- The lower run of a stair climber's rubber track slides along this part, which passes the step edges' push into the frame.
- Datum: middle of the frame beam lengthwise, and the plane in which the track's inner face runs.
- Beam above: 633 long, 65 wide, underside 18 above the running plane, M5 threads on its centreline at ±95 and ±285.
- At the front a steel block, 316.5 to 336.5 from the middle, comes down to 12 above the plane. The track needs support beyond it, up to a sprocket of radius 42 whose axis is 383.5 from the middle and 42 above the plane.
- Track: 58 wide, with a central row of teeth 34 wide and 7 high; its face is low-friction fabric.
- A side plate stands 32.5 from the centreline on one side. On the other, plates stand as far out at both ends of the rail.
- Load: up to 2,050 N at any one step edge, while the track moves at 5 m/min. Grit and rain.
- 1,200 a year.

A step edge can land anywhere, so the support has to be continuous: one nylon strip, 666 x 64 x 18, sawn and milled. A straight groove needs no mould.

The groove is 35 wide and 8 deep. That guides the teeth with 0.5 on each side and keeps their tips 1 mm off the floor. Both ends flare to 44 over 25 mm, so a tooth that arrives off-centre is led in. The ends of the running face are chamfered by 3.

The track bears on 11.5 mm each side of the groove. Over the 26 mm foot of one lug that is 2,050 / 598 = 3.4 MPa. Where the edge falls between two lugs, the track's 7 mm back spreads it over about 14 mm: 2,050 / 322 = 6.4 MPa. Both are light for PA6.

The front 33.5 mm is rebated to 12 thick and passes under the steel block, ending about 3 mm from the sprocket. Four countersunk M5 screws sit in the groove's floor, clear of the teeth. Four round holes would pin the strip over 570 mm, and nylon grows by about 1% with damp and warmth: nearly 6 mm that would have nowhere to go, so the strip would bow or bend its screws. Only the front hole is round, so the end at the sprocket moves by just 0.6 mm. The three behind it are lengthwise slots, 5.5 wide and 22 long, with their countersinks drawn out likewise: 8 mm of travel each way. Their screws are tightened only lightly and held by threadlocker, so the strip can slide under the heads.

The part in CadQuery (millimetres):

```python
"""Slide rail, drawn upside down: the running face is z = 0, and the beam lies against z = -18. x runs forward from the beam's middle."""

import cadquery as cq

WHEEL_R = 42
TOOTH_WAY = (35, 8)
BEAM_Y = (14, 647)
RAIL_W = 64
RAIL_T = 18
RAIL_LEAD = 3
RAIL_SCREWS = (-285, -95, 95, 285)
RAIL_SLOT = 22  # all holes but the front one are so long, for nylon grows by about 1%
RAIL_TONGUE = 33  # the rail runs on under the end block, up to the sprocket
RAIL_MOUTH = (44, 25)  # the way for the teeth flares at both ends of a rail: to how wide, over what length
END_BLOCK = (20, 60)
SIDE_PLAY = 0.5
CLEARANCE = {3: 3.4, 4: 4.5, 5: 5.5, 6: 6.6, 8: 9, 10: 11}


def span(ends):
    return ends[1] - ends[0]


RAIL_REBATE = RAIL_T - WHEEL_R + END_BLOCK[1] / 2  # the end block stands so far below the beam


def tooth_way(length):
    """The groove of a rail in plan, with a flared mouth at each end."""
    half, (wide, long) = TOOTH_WAY[0] / 2, RAIL_MOUTH
    mouth = [(length / 2 - long, -half), (length / 2, -wide / 2)]
    mouth += [(x, -y) for x, y in reversed(mouth)]
    return mouth + [(-x, -y) for x, y in mouth]


length = span(BEAM_Y)
screws = RAIL_SCREWS
tongue = RAIL_TONGUE

strip = (
    cq.Workplane("XY", origin=(tongue / 2, 0, -RAIL_T))
    .box(length + tongue, RAIL_W, RAIL_T, centered=(True, True, False))
    .edges("|Y and >Z")
    .chamfer(RAIL_LEAD)
)

groove = (
    cq.Workplane("XY", origin=(tongue / 2, 0, 0))
    .polyline(tooth_way(length + tongue))
    .close()
    .extrude(-TOOTH_WAY[1])
)
rebate = cq.Workplane("XY", origin=((length + tongue) / 2, 0, -RAIL_T)).box(
    tongue + 2 * SIDE_PLAY, RAIL_W, RAIL_REBATE, centered=(True, True, False)
)
slots = (
    cq.Workplane("XY", origin=(0, 0, -TOOTH_WAY[1]))
    .pushPoints([(x, 0) for x in screws[:-1]])
    .slot2D(RAIL_SLOT, CLEARANCE[5])
    .extrude(-RAIL_T)
)
strip = strip.cut(groove).cut(rebate).cut(slots)

# countersinks as wide as the front hole's
slot_rims = cq.selectors.BoxSelector(
    (screws[0] - RAIL_SLOT, -CLEARANCE[5], -TOOTH_WAY[1] - 0.5),
    (screws[-2] + RAIL_SLOT, CLEARANCE[5], -TOOTH_WAY[1] + 0.5),
    boundingbox=True,
)
strip = strip.edges(slot_rims).chamfer(1.12 * 5 - CLEARANCE[5] / 2)

# clearance hole, countersunk for an ISO 10642 head
strip = strip.copyWorkplane(
    cq.Workplane("XY", origin=(screws[-1], 0, -TOOTH_WAY[1]))
).cskHole(CLEARANCE[5], 2 * 1.12 * 5, 90)

result = strip
```
